- Shuts the rear end of a slim wafer robot and the last part of its top. Fitted as the last cover, with the wafer head already on, and removed for service.
- Datum: swing axis at deck level; x forward, y toward the vented side, z up.
- Flanges to close against: at x -38.5, M3 threads at y -15.5 and 35.5, z 39 and 279. Housing walls: y -25 to 45, up to z 309.5, but no higher than z 308 within 3 mm of the flanges' faces.
- The front part of the top ends at x 0.
- A hub 29 mm across turns on the axis. The head's underside is at z 321.
- Cables leave rearward in two bundles, 10 and 7 mm thick, at y 5 and 22, about z 21. They stay connected when the cover comes off. A clip-on grommet for 1.5 mm sheet guards them from the edge of their opening, and takes 1 mm all round inside it.
- Deck bolts M5 at (-45, -14.5) and (-45, 41.5) are driven from above with a straight 4 mm key. Their heads, on spring washers, reach z 16.3.
- Base top: z 10. No load. 60 a year.

The cover has to go on past a fitted head, a hub and live cables, so its openings for hub and cables run out to its edges.

It is one strip of 1.5 mm 5052-H32, 70 mm wide, laser cut, bent once and black anodised. The top leg ends 0.4 mm behind the swing axis with half of a 32 mm hole. It slides in under the head and leaves 1.5 mm round the hub. With the deck bolts in place it must go in and out 7 to 9 mm high, as its lower edge, at z 10.5, would strike their heads. There are 10 mm free under the wafer head for this.

The cable notch is 32 mm wide and open at the bottom, so the cover lifts away over the cables. Its round top reaches 37 mm above the deck. The grommet on its edge leaves 30 mm of width for the cables, which take up 25.5 mm.

Four 3.4 mm holes match the flanges' threads. The screws on the vented side stand 6 mm beside the deck bolt's axis, enough for the key to pass. Those on the other side are almost in line with their bolt. They need button heads, 1.65 mm high, which stay 3.35 mm in front of the bolt's axis.

The model, in OpenSCAD:

```openscad
// Rear cover. The rear end, and the top behind the swing axis.
// The origin is the middle of the case at deck level; the swing axis stands at (-57, -10).

$fn = 96;

CLEAR_3 = 3.4;  // clearance hole of an M3 screw
CASE_L = 194;
CASE_W = 70;
CASE_TOP = 311;
CASE_X = CASE_L / 2;
AXIS_X = -57;
AXIS_Y = -10;
SHEET = 1.5;
BEND_R = 1.5;
COVER_Z = 10.5;
SEAM = 0.4;
REAR_SCREW_Y = 25.5;  // a key passes these screws on its way to the mounting bolts
COVER_SCREW_Z = [39, 279];
REAR_SCREWS = [for (side = [1, -1], z = COVER_SCREW_Z) [side * REAR_SCREW_Y, z]];
HUB_HOLE = 32;
// cable notch
EXIT_Y = 2;
EXIT_Z = 21;
EXIT_W = 32;
EPS = 0.01;

// The area under the bend, with x and z as its axes; over extends its open sides.
module under_bend(inset, radius, over = 0) {
    left = -CASE_X + inset;
    right = AXIS_X - SEAM + over;
    bottom = COVER_Z - over;
    top = CASE_TOP - inset;
    hull() {
        translate([left + radius, top - radius])
            circle(radius);
        polygon([
            [left, bottom], [right, bottom], [right, top],
            [left + radius, top], [left, top - radius]
        ]);
    }
}

// A bent strip, as wide as the case.
module fold() {
    rotate([90, 0, 0])
        linear_extrude(CASE_W, center = true)
            difference() {
                under_bend(0, BEND_R + SHEET);
                under_bend(SHEET, BEND_R, EPS);
            }
}

// Cable notch and screw holes, with y and z as their axes.
module rear_openings() {
    hull()
        for (z = [2 * COVER_Z - EXIT_Z, EXIT_Z])
            translate([EXIT_Y, z])
                circle(d = EXIT_W);
    for (p = REAR_SCREWS)
        translate(p)
            circle(d = CLEAR_3);
}

module cover() {
    difference() {
        fold();
        translate([AXIS_X, AXIS_Y, CASE_TOP - SHEET - EPS])
            cylinder(d = HUB_HOLE, h = SHEET + 2 * EPS);
        translate([-CASE_X - EPS, 0, 0])
            rotate([90, 0, 90])
                linear_extrude(SHEET + 2 * EPS)
                    rear_openings();
    }
}

cover();
```
